Each end of a milling machine's table carries one of these to hold a bearing of the table's feed screw, which makes 600 a year, wetted by coolant and chips. Measured from the screw's axis, the table's end face is 229 mm wide and reaches from 24 to 104 above; the 6204 bearing, 47 x 14, has its outer face 35 from the table and is closed by a cap 84 across, and the same part must serve the right end, where a 1 mm shim locates the bearing, and the left, where it floats 0.5 each way. The screw pushes or pulls with up to 2,450 N, nothing may stand above the table's top, and what hangs lower than 24 above the axis must enter a trough in the saddle 134 wide at its mouth, with a rounded floor 54 below the axis.

The bearing hangs below the table, so the bracket must grip the table's end above and carry the screw beneath. That shape, at 600 a year, suits a sand casting in GJL-300, milled on its back and bored. Its flange is 19 mm thick and about 208 wide, with four M10 screws 52 and 84 above the axis. The screw's 2,450 N bend it at the lower pair with 127 N m. Beside the screws' recesses about 170 x 19 mm remain, which gives 12 N/mm2 even without the rib down to the barrel. The top ends 2 below the table's. Below the table the outline narrows to a barrel 84 across, the cap's size, and enters the saddle's trough. The seat is bored 47 and 15 deep for a bearing 14 wide: the spare millimetre takes the shim at one end and gives the float at the other. Behind it a 40 mm bore leaves a shoulder for the outer ring.

CAD program (FreeCAD, mm):

```python
"""Table bracket. The origin lies on the screw's axis, in the barrel's outer face, 35 from the table; x is up, and z points away from the table."""

import math
import FreeCAD as App
import Part
from FreeCAD import Vector

Z = Vector(0, 0, 1)
SADDLE_H = 112
TABLE_T = 80
DRAFT = 1.5


def polar(r, angle):
    return r * math.cos(math.radians(angle)), r * math.sin(math.radians(angle))


def both_sides(half):
    """A whole outline from its half at u > 0."""
    return half + [(-p[0], *p[1:]) for p in reversed(half)]


def drafted(points, start, end):
    """A prism along Z that has this outline at its start, and draft away from it.

    The corners (u, v, radius) run counterclockwise.
    """
    inset = (end - start) * math.tan(math.radians(DRAFT))
    corners = [Vector(u, v, 0) for u, v, _ in points]
    count = len(corners)
    normals = []  # outward, of the side after each corner
    for k in range(count):
        side = corners[(k + 1) % count] - corners[k]
        normals.append(Vector(side.y, -side.x, 0).normalize())

    faces, low, high = [], [], []
    rounds = []
    for k in range(count):
        n1, n2 = normals[k - 1], normals[k]
        turn = 1 if n1.cross(n2).z > 0 else -1  # -1 at an inner corner
        r = turn * points[k][2]
        centre = corners[k] - (n1 + n2) * (r / (1 + n1.dot(n2)))
        middle = (n1 + n2).normalize()
        bottom = [centre + n * r + Z * start for n in (n1, middle, n2)]
        top = [centre + n * (r - inset) + Z * end for n in (n1, middle, n2)]
        slant = Part.LineSegment(bottom[0], top[0]).toShape()
        faces.append(slant.revolve(centre, Z * turn, math.degrees(n1.getAngle(n2))))
        rounds.append((bottom, top))

    for k in range(count):
        bottom, top = rounds[k]
        next_bottom, next_top = rounds[(k + 1) % count]
        a, b, c, d = bottom[2], next_bottom[0], next_top[0], top[2]
        faces.append(Part.Face(Part.makePolygon([a, b, c, d, a])))
        low += [Part.Arc(*bottom).toShape(), Part.LineSegment(a, b).toShape()]
        high += [Part.Arc(*top).toShape(), Part.LineSegment(d, c).toShape()]
    faces += [Part.Face(Part.Wire(low)), Part.Face(Part.Wire(high))]

    solid = Part.Solid(Part.Shell(faces))
    if solid.Volume < 0:
        solid.reverse()
    return solid


def block(x0, x1, y0, y1, z0, z1):
    return Part.makeBox(x1 - x0, y1 - y0, z1 - z0, Vector(x0, y0, z0))


def rod(d, start, end, at=(0, 0)):
    return Part.makeCylinder(d / 2, end - start, Vector(at[0], at[1], start))


def lofted(rows):
    """A ruled loft through rows of (place along X, outline)."""
    wires = []
    for x, points in rows:
        corners = [Vector(x, u, v) for u, v in points]
        wires.append(Part.makePolygon(corners + corners[:1]))
    return Part.makeLoft(wires, True, True)


PITCH = {3: 0.5, 4: 0.7, 5: 0.8, 6: 1, 8: 1.25, 10: 1.5, 12: 1.75, 16: 2, 20: 2.5}
CLEAR = {3: 3.4, 4: 4.5, 5: 5.5, 6: 6.6, 8: 9, 10: 11, 12: 13.5, 16: 17.5}
FLATS = {3: 5.5, 4: 7, 5: 8, 6: 10, 8: 13, 10: 16, 12: 18, 16: 24}
CAP_HEAD = {**FLATS, 5: 8.5}
BEARINGS = {6000: (10, 26, 8), 6004: (20, 42, 12), 6007: (35, 62, 14), 6008: (40, 68, 15), 6202: (15, 35, 11), 6203: (17, 40, 12),
            6204: (20, 47, 14), 6206: (30, 62, 16), 6807: (35, 47, 7), 7207: (35, 72, 17), 3305: (25, 62, 25.4)}


def clear(d, length, places, sink):
    """Clearance holes; sink is the room over the head's seat."""
    holes = []
    for x, y, z in places:
        holes.append(rod(CLEAR[d], z - length, z + 1, (x, y)))
        holes.append(rod(CAP_HEAD[d] + 1.5, z, z + sink, (x, y)))
    return holes


def tap(d, length, places):
    """Tapped holes, with the core hole beyond the thread."""
    holes, pitch = [], PITCH[d]
    for x, y, z in places:
        thread_end = z - length - 1.5 * pitch
        holes.append(rod(d - pitch, z - length - 4 * pitch, thread_end + 1, (x, y)))
        holes.append(rod(d, thread_end, z + 1, (x, y)))
    return holes


X_SCREW_Z = 88  # the screw's axis, over the saddle's underside
TABLE_BRACKET_L = 35
CAP_D = 84
CAP_T = 10
X_FLOAT = 0.5
X_SEAT = BEARINGS[6204][2] + 2 * X_FLOAT
CAP_SCREWS = [(*polar(33, 60 + 120 * k), CAP_T) for k in range(3)]
X_SCREW_DROP = SADDLE_H + TABLE_T - X_SCREW_Z
TABLE_BRACKET_SCREWS = [(X_SCREW_DROP - drop, s * 78, 8 - TABLE_BRACKET_L) for drop in (20, 52) for s in (-1, 1)]


def table_bracket_casting():
    top, back = X_SCREW_DROP - 2, -TABLE_BRACKET_L - 3
    half = [(top, 100, 8), (top - 62, 104, 10), (top - 77, 54, 12), (-43, 36, 24)]
    parting, front = back + 1.5, 19 - TABLE_BRACKET_L
    plate = drafted(half + [(u, -v, r) for u, v, r in reversed(half)], parting, front)
    plate = plate.makeFillet(4, [e for e in plate.Edges if e.BoundBox.ZMin > front - 0.01])
    boss = Part.makeCone(CAP_D / 2 + 0.8, CAP_D / 2 - 0.2, 3 - parting, Vector(0, 0, parting))
    rib = lofted([(30, both_sides([(23, -20), (22, -3)])), (top - 20, both_sides([(23, -20), (22.8, -17)]))])
    return plate.fuse(boss).fuse(rib).removeSplitter()


bracket = table_bracket_casting()
bracket = bracket.common(block(-110, 110, -110, 110, -TABLE_BRACKET_L, 0))
bracket = bracket.cut([
    rod(40, -TABLE_BRACKET_L - 1, 1),
    rod(47, -X_SEAT, 1),
    *clear(10, 20, TABLE_BRACKET_SCREWS, sink=12),
    *tap(6, 20, CAP_SCREWS),
])

result = bracket.removeSplitter()
Part.show(result)
```
